We need the conductor that takes current from the last turn of a welding transformer's secondary to a cable lug. It carries up to 3,000 A for 60 ms a weld and, for heating, a steady 200 A, at 6.1 V at most.

Measure x to the right from the lug's contact face, and height from the coil's underside; lug and screw share one centreline. The last turn is copper strip, 63 mm wide, lying flat from x = 56 to 119. The lug is for M8 and 50 mm² cable. Its 18 mm palm lies upright against the conductor's left side, with the hole 31 mm up. An insulating brace bears down on the conductor at height 0, with an M5 screw at x = 19.8.

The iron core begins at x = 25, from 28 mm up. The cabinet floor is 19 mm below the coil. The place is dry and indoors. We build 300 a year.

The current must turn from a flat strip to an upright lug with little loss. One piece of 4 x 20 mm copper, folded once, does that without a joint in the corner. Laser and press brake need no tool of their own for 300 a year.

The section is 80 mm², so the steady 200 A gives 2.5 A/mm². At the 5.5 mm hole for the brace, 14.5 x 4 = 58 mm² remains, still more than the cable's 50. Over the 90 mm from coil to lug, the bar loses 0.0175 x 0.09 / 80 x 3,000 = 0.06 V.

The foot is 118 mm long and runs under nearly the whole width of the strip. It is brazed there, so current is collected from all of it. The upright end is 47 mm high, which leaves 12 mm of copper above the centre of the 9 mm lug hole, enough for the palm's 9 mm radius. It stands 21 mm clear of the core, so the lug's nut has room.

The part in CadQuery (millimetres):

```python
"""Right terminal bar. z = 0 is the underside of its foot, 4 mm below the coil's underside."""

import cadquery as cq

SHEET = 1.5  # every bend has an inner radius of one thickness
CABINET_Z = 1040
FLOOR_Z = CABINET_Z + SHEET
BAR_T = 4
BAR_W = 20
LUG_X = 14
LUG_TAB = 24
LUG_AXIS = 6.2
CORE_X = 108
CORE_FOOT_T = 8
FORMER_T = 1.5
PRIMARY_T = 11
BARRIER_T = 1
SECONDARY_T = 8
FORMER_PLAY = 1
INNER_BUILD = FORMER_T + PRIMARY_T + BARRIER_T
TERMINAL_BAR_END = 30
TERMINAL_BOLT_Z = 1092
PACKING_T = 6
CLEAT_X = 40
WELD_EARTH_X = 22
BEARER_H = 40
DECK_Z = FLOOR_Z + BEARER_H
CORE_Z = DECK_Z + CORE_FOOT_T
PACKING_Z = CORE_Z - FORMER_PLAY - INNER_BUILD - PACKING_T
CLEAT_Z = PACKING_Z - SECONDARY_T
TERMINAL_BAR_ZS = {-1: PACKING_Z, 1: CLEAT_Z - BAR_T}  # the left bar lies inside the secondary's first turn, the right one outside its last
CLEARANCE = {3: 3.4, 4: 4.5, 5: 5.5, 6: 6.6, 8: 9}


def terminal_x(side):
    """The face of a terminal bar on which its lug lies."""
    return side * LUG_X + LUG_AXIS


side = 1

bolt = TERMINAL_BOLT_Z - TERMINAL_BAR_ZS[side]
top = bolt + LUG_TAB / 2
length = CORE_X + TERMINAL_BAR_END - terminal_x(side)

bar = (
    cq.Workplane("XZ")
    .moveTo(0, top)
    .lineTo(0, 2 * BAR_T)
    .tangentArcPoint((2 * BAR_T, 0), relative=False)
    .lineTo(length, 0)
    .lineTo(length, BAR_T)
    .lineTo(2 * BAR_T, BAR_T)
    .tangentArcPoint((BAR_T, 2 * BAR_T), relative=False)
    .lineTo(BAR_T, top)
    .close()
    .extrude(BAR_W / 2, both=True)
)
bar = bar.cut(cq.Workplane("YZ", origin=(0, 0, bolt)).circle(CLEARANCE[8] / 2).extrude(BAR_T))
bar = bar.cut(cq.Workplane("XY", origin=(CLEAT_X - terminal_x(side), 0, 0)).circle(CLEARANCE[5] / 2).extrude(BAR_T))
if side < 0:
    bar = bar.cut(cq.Workplane("XY", origin=(WELD_EARTH_X - terminal_x(side), 0, 0)).circle(5 / 2).extrude(BAR_T))

result = bar
```
